This block joins a printer's tubular head, 73.03 mm across, to its vertical drive. From the head's axis and the block's underside (x right, y back, z up, mm), two M4 screws come out of the tube at x 0, z 18 and 34; a 9 mm rail carriage presents its face at y 54, centred at x -14, z 18, with M3 threads 3 deep, 15 apart across and 16 apart in height, and the plate behind it ends at x 2; and a lead-screw nut with a 10.2 barrel, a 22 flange and four holes on a 16 circle comes from below at (17, 60). On the right, at about x 29, a cable clamp needs M5 at y 43, z 26 and a switch plate M3 at y 54.5 and 67.5, z 16.3; an earth lug needs M4 underneath at (14, 42). The head weighs 1.5 kg, a jam adds 70 N at its axis, and 300 blocks are made a year.

Tube, rail carriage and nut must stay true to each other, so I mill all three seats in one 6061 block, 40 mm high. A bracket built up from plates would add joints just where a jam twists it: 70 N at 62.4 mm from the nut is 4.4 N m.

The front is a saddle of the tube's own radius, about 31 mm wide, which keeps the tube from rocking. At the back the block stops at y 54 for the carriage, while an ear from x 5 to 29 goes on to y 72 to take the nut's flange. The ear passes the rail's plate with 3 mm, and a 7 mm radius strengthens its root.

The carriage's screws go in from the saddle side before the tube is fitted. Their counterbores are 15.5 mm deep and leave 5.5 mm of metal, so M3 x 8 screws enter the carriage by 2.5 mm and can't bottom in its 3 mm threads.

The model, in CadQuery:

```python
"""Z slider."""

import math
import cadquery as cq

UP = (0, 0, 1)
LEFT = (-1, 0, 0)
BACK = (0, 1, 0)
SIDES = (-1, 1)
PITCH = {2: 0.4, 3: 0.5, 4: 0.7, 5: 0.8, 8: 1.25}  # ISO metric coarse
CLEAR = {2: 2.4, 3: 3.4, 4: 4.5, 5: 5.5}
M3_SEAT = (6.5, 3)  # counterbore for an M3 cap screw


class Holes:
    """Like holes: their mouths, the way in, diameter and depth; a tapped hole's depth is that of its thread."""

    def __init__(self, at, into, d, depth, tapped=False, seat=()):
        self.at = at
        self.into = into
        self.d = d
        self.depth = depth
        self.tapped = tapped
        self.seat = seat  # counterbore: diameter, depth


def grid(dx, dy, x=0, y=0, z=0):
    return [(x + i * dx / 2, y + j * dy / 2, z) for i in SIDES for j in SIDES]


def row(pitch, count):
    return [pitch * (k - (count - 1) / 2) for k in range(count)]


MGN9H_HEIGHT, MGN9H_ALONG, MGN9H_ACROSS = 10, 16, 15
NUT_BARREL = 10.2
NUT_CIRCLE = 16
LOOM_CLIP_SCREW, LOOM_CLIP_REACH = 5, 13
HOME_PRESSED = 8.7  # lever to fixing holes at the end stop: the switch trips at 9.1 and bottoms at 8.3
LEAD_X = 17
LEAD_Y = 60
Z_RAIL_X = -14
Z_RAIL_Y = 64
SLIDER_H, SLIDER_X, SLIDER_Y, SLIDER_EAR_X, SLIDER_BLOCK_Z = 40, (-27, 29), (33, 72), 5, 18
Z_FACE_Y = Z_RAIL_Y - MGN9H_HEIGHT
Z_HOME_AT = (SLIDER_X[1], 61, SLIDER_H - HOME_PRESSED)  # Z homes upward, away from the work: the arm above this block, which holds the drive's motor, presses a switch on the block's right side
SWITCH_SCREWS = [(x, -15) for x in row(13, 2)]
SADDLE_SCREWS_Z, HEAD_EARTH_AT, LOOM_CLIP_AT = (18, 34), (14, 42, 0), (SLIDER_X[1], 30, 26)
SLEEVE_D = 73.025
SLEEVE_R = SLEEVE_D / 2
SLIDER_HOLES = [Holes([(x, SLIDER_Y[0], z) for x, z, _ in grid(MGN9H_ACROSS, MGN9H_ALONG, Z_RAIL_X, SLIDER_BLOCK_Z)], BACK, CLEAR[3], Z_FACE_Y - SLIDER_Y[0], seat=(M3_SEAT[0], 15.5)),
                Holes([(0, SLEEVE_R, z) for z in SADDLE_SCREWS_Z], BACK, 4, 10, tapped=True),
                Holes(grid(NUT_CIRCLE / math.sqrt(2), NUT_CIRCLE / math.sqrt(2), LEAD_X, LEAD_Y), UP, 3, 8, tapped=True),
                Holes([(LEAD_X, LEAD_Y, 0)], UP, NUT_BARREL + 0.2, SLIDER_H),
                Holes([HEAD_EARTH_AT], UP, 4, 9, tapped=True),
                Holes([cq.Vector(LOOM_CLIP_AT) + cq.Vector(0, LOOM_CLIP_REACH, 0)], LEFT, LOOM_CLIP_SCREW, 10, tapped=True),
                Holes([cq.Vector(Z_HOME_AT) + cq.Vector(0, y, z) for y, z in SWITCH_SCREWS], LEFT, 3, 5, tapped=True)]


def cutter(h):
    """The shape of one hole, its mouth at the origin and its way in along z."""
    if h.tapped:
        r, deep = (h.d - PITCH[h.d]) / 2, h.depth + 3 * PITCH[h.d]
        profile = [(h.d / 2, -0.5), (h.d / 2, h.depth), (r, h.depth), (r, deep), (0, deep + 0.6 * r)]
    else:
        profile = [(h.d / 2, -0.5), (h.d / 2, h.depth + 0.6), (0, h.depth + 0.6)]
        if h.seat:
            seat_r, seat_depth = h.seat[0] / 2, h.seat[1]
            profile = [(seat_r, -0.5), (seat_r, seat_depth), (h.d / 2, seat_depth)] + profile[1:]
    return cq.Workplane("XZ").polyline([(0, -0.5)] + profile).close().revolve(360, (0, 0), (0, 1))


def drill(part, table):
    """Cuts a table of holes into the part."""
    for h in table:
        tool = cutter(h).val()
        for p in h.at:
            part = part.cut(cq.Workplane(obj=tool.moved(cq.Plane(origin=p, normal=h.into).location)))
    return part


(x0, x1), (y0, y1) = SLIDER_X, SLIDER_Y
inner_corner = cq.Vector(SLIDER_EAR_X, Z_FACE_Y, SLIDER_H / 2)

slider = (
    cq.Workplane("XY")
    .polyline([(x0, y0), (x1, y0), (x1, y1), (SLIDER_EAR_X, y1), (SLIDER_EAR_X, Z_FACE_Y), (x0, Z_FACE_Y)])
    .close()
    .extrude(SLIDER_H)
    .edges("|Z")
    .filter(lambda e: (e.Center() - inner_corner).Length > 1)
    .fillet(1.5)
    .edges(cq.selectors.NearestToPointSelector(inner_corner.toTuple()))
    .fillet(7)
)
slider = slider.cut(cq.Workplane("XY").circle(SLEEVE_R).extrude(SLIDER_H))  # saddle for the sleeve
slider = drill(slider, SLIDER_HOLES)

result = slider
```
